This part is the underside of a drone's right wing panel, from 95 to 1,142 mm off the centre line. The chord tapers from 255 mm at the root to 165 mm at 1,150 mm, and the section is 12 to 13.5% thick. A bonded inner lining of carbon sheet carries the flight loads; this part gives the smooth, weatherproof shape and meets the upper skin at the leading and trailing edges. Positions are from the centre line and the root's leading edge. A 25 mm boom tube runs below at 472 mm and touches the trailing edge; two 8 mm spacers come up at 53 and 162 mm aft, and a connector shell of 39 x 8.4 mm between them at 128 mm. The aileron's bay runs from 514.5 to 963.5 mm, and begins 166 mm aft at its inboard end and 160 mm at its outboard end. Its servo comes out downward through 79 x 43.5 mm at 715.5 and 127 mm. We need 150 a year.

The lining takes the load, so the skin can be thin and cheap to shape. I form it from polycarbonate sheet in a hollow tool, which gives the outside the tool's finish, then trim it on a router and paint it. The wall is 0.5 mm.

The shell ends at the chord plane, so it has no undercut and lifts straight out of the tool.

All openings are cut after forming, with inside corners of at least 2 mm radius for the cutter. The spacers pass 9 mm holes, which leaves 0.5 mm all round. The connector's window is 48 x 12.4 mm, enough to plug in without touching the edge. The servo's opening has 4 mm corners. A half-round notch of 9 mm radius in the trailing edge keeps the skin off the boom tube, and the aileron's bay is open to the rear.

The model, in build123d:

```python
"""Right lower skin."""

from functools import cache
from build123d import *

SEAM = 0.09  # each skin stops this short of its parting plane
NOSE_AT, SEAM_RISE = (0, -352, 199), 1.8
WING_AT, WING_SET = (0, 257, 35), -5.1  # in the fuselage's frame
HALF_SPAN, ROOT_X, TIP_X = 1150, 95, 1142
WING_ROOT, WING_TIP = (0, 255, 0.135), (37, 165, 0.118)  # leading edge, chord, thickness
CAMBER, CREST = 0.04, 0.4
WING_SKIN = 0.5
DSUB_SHELL = (39, 8.4, 6)
AILERON_FROM = 514.5
AILERON_TO = 963.5
HINGE_YS = (171, 165)
KNUCKLE = 4
HINGE_CLEAR = 0.7
COVER_AT = (715.5, 127.2)
COVER = (79, 43.5)
COVER_CORNER = 4
PITOT_X = 771
PITOT_PORTS = (47.5, 52.5)
MAST_SCREWS = [(PITOT_X + side * 4.3, 38) for side in (1, -1)]  # for the airspeed probe's mast, on the left wing only
BOOM_NOTCH = (18, 9)  # in the trailing edge
BOOM_X = 472
BOOM_Z = 215.5
BOOM_SCREW_YS = (-44, 65)
BOOM_PLUG_Y = 31
BOOM_PLUG_Z = 14.3
SPACER_D = 8
WORLD = Location()
HULL = Pos(NOSE_AT) * Rot(SEAM_RISE, 0, 0)
WING_IN_HULL = Pos(WING_AT) * Rot(WING_SET, 0, 0)
WING = HULL * WING_IN_HULL
BOOM = Pos(BOOM_X, 0, BOOM_Z)
BOOM_IN_WING = WING.inverse() * BOOM
X, Y, Z = Vector(1, 0, 0), Vector(0, 1, 0), Vector(0, 0, 1)


def point(frame, p=(0, 0, 0), side=1):
    v = (frame * Pos(Vector(p))).position
    return Vector(side * v.X, v.Y, v.Z)


def way(frame, d, side=1):
    return point(frame, d, side) - point(frame, side=side)


def at(frame, origin=(0, 0, 0), z=Z, x=None, side=1):
    """A place in a frame; side -1 gives the matching place on the right."""
    x = x or (X if abs(Vector(z).X) < 0.5 else Y)
    return Plane(point(frame, origin, side), way(frame, x, side), way(frame, z, side)).location


def steps(first, last, count):
    return [first + (last - first) * k / count for k in range(count + 1)]


def curve(points, closed=False):
    return Edge.make_spline([Vector(p) for p in points], periodic=closed, parameters=list(range(len(points) + closed)))


def closed_wire(*runs):
    """Curves through the runs of points, joined by straight lines."""
    edges = []
    for run, following in zip(runs, runs[1:] + runs[:1]):
        if len(run) > 1:
            edges.append(curve(run))
        if (Vector(run[-1]) - Vector(following[0])).length > 1e-6:
            edges.append(Edge.make_line(run[-1], following[0]))
    return Wire(edges)


def foil(u, side, chord, thick, camber=0.0, edge=1.2, wall=0.0):
    """A point (along, up) of a four-digit section, u from 0 at the nose to 1 at the trailing edge, wall inside the skin."""
    def skin(u):
        f = u * u
        half = 5 * thick * (0.2969 * u - 0.126 * f - 0.3516 * f ** 2 + 0.2843 * f ** 3 - 0.1036 * f ** 4)
        mean = camber * (1 - ((f - CREST) / (CREST if f < CREST else 1 - CREST)) ** 2)
        return Vector(chord * f, chord * (mean + side * half) + side * edge / 2 * f)
    heading = (skin(u + 1e-4) - skin(u - 1e-4)).normalized()
    point = skin(u) + Vector(heading.Y, -heading.X) * (side * wall)
    return point.X, point.Y


def wing_point(x, u, side, wall=0.0):
    root, tip = (Vector(0, nose, 0) + Vector(0, *foil(u, side, chord, thick, CAMBER, wall=wall)) for nose, chord, thick in (WING_ROOT, WING_TIP))
    return root + (tip - root) * ((x - ROOT_X) / (HALF_SPAN - ROOT_X)) + X * x


def wing_run(x, side, wall=0.0, end=1.0, start=0.0):
    return [wing_point(x, u, side, wall) for u in steps(start, end, 20)]


def wing_u(beyond):
    """Where along the section the test beyond(u) starts to hold."""
    low, high = 0.3, 1.0
    for _ in range(24):
        mid = (low + high) / 2
        low, high = (low, mid) if beyond(mid) else (mid, high)
    return low


def skin_section(x, side):
    """One skin, cut off at the chord plane, where it is bonded to the other."""
    outer = wing_run(x, side)
    inner = wing_run(x, side, WING_SKIN, wing_u(lambda u: side * wing_point(x, u, side, WING_SKIN).Z < SEAM))
    for run, k in ((outer, 0), (inner, 0), (inner, -1)):
        run[k] = Vector(x, run[k].Y, side * SEAM)
    return closed_wire(outer, [Vector(x, outer[-1].Y, side * SEAM)], inner[::-1])


BOOM_PLUG = at(WORLD, (0, BOOM_PLUG_Y, BOOM_PLUG_Z), Z, Y)  # in the boom's frame
SKIN_FROM, SKIN_TO = ROOT_X + 0.15, TIP_X - 0.15
ROUTER_R = 2  # inside corners of the skins' cut-outs
HOSE_HOLE = (PITOT_X, sum(PITOT_PORTS) / 2, 10)  # x, y, diameter


def aileron_cutout():
    """Corners of the aileron's bay, from above."""
    (inner, outer), ahead = HINGE_YS, KNUCKLE + HINGE_CLEAR
    return [(AILERON_FROM, 270), (AILERON_FROM, inner - ahead), (AILERON_TO, outer - ahead), (AILERON_TO, 270)]


def boom_notch_y():
    return wing_point(BOOM_X, 1, 1).Y - BOOM_NOTCH[1] + BOOM_NOTCH[0] / 2


def lower_skin_holes(pitot):
    """x, y and diameter of the holes for the boom's spacers and, in the left wing's skin only, for the airspeed probe's hoses and screws."""
    places = [point(BOOM_IN_WING, (0, y, 15)) for y in BOOM_SCREW_YS]
    return [(p.X, p.Y, SPACER_D + 1) for p in places] + [HOSE_HOLE, *[(x, y, 2 * ROUTER_R) for x, y in MAST_SCREWS]] * pitot


LOWER_SKIN_WINDOWS = [(COVER_AT, COVER, COVER_CORNER), ((BOOM_X, point(BOOM_IN_WING * BOOM_PLUG).Y), (DSUB_SHELL[1] + 4, DSUB_SHELL[0] + 9), 3)]


@cache
def skin(side, pitot=False, section=skin_section):
    with BuildPart() as shell:
        add(Solid.make_loft([section(x, side) for x in steps(SKIN_FROM, SKIN_TO, 24)]))
        with BuildSketch() as cuts:
            Polygon(*aileron_cutout(), align=None)
            fillet(cuts.vertices(), ROUTER_R)
            with Locations((BOOM_X, boom_notch_y())):
                Circle(BOOM_NOTCH[0] / 2)
            if side < 0:
                for x, y, d in lower_skin_holes(pitot):
                    with Locations((x, y)):
                        Circle(d / 2)
                for middle, size, corner in LOWER_SKIN_WINDOWS:
                    with Locations(middle):
                        RectangleRounded(*size, corner)
        extrude(amount=40, both=True, mode=Mode.SUBTRACT)
    return shell.part


left = skin(-1)

with BuildPart() as right:
    mirror(left, about=Plane.YZ)

result = right.part
```
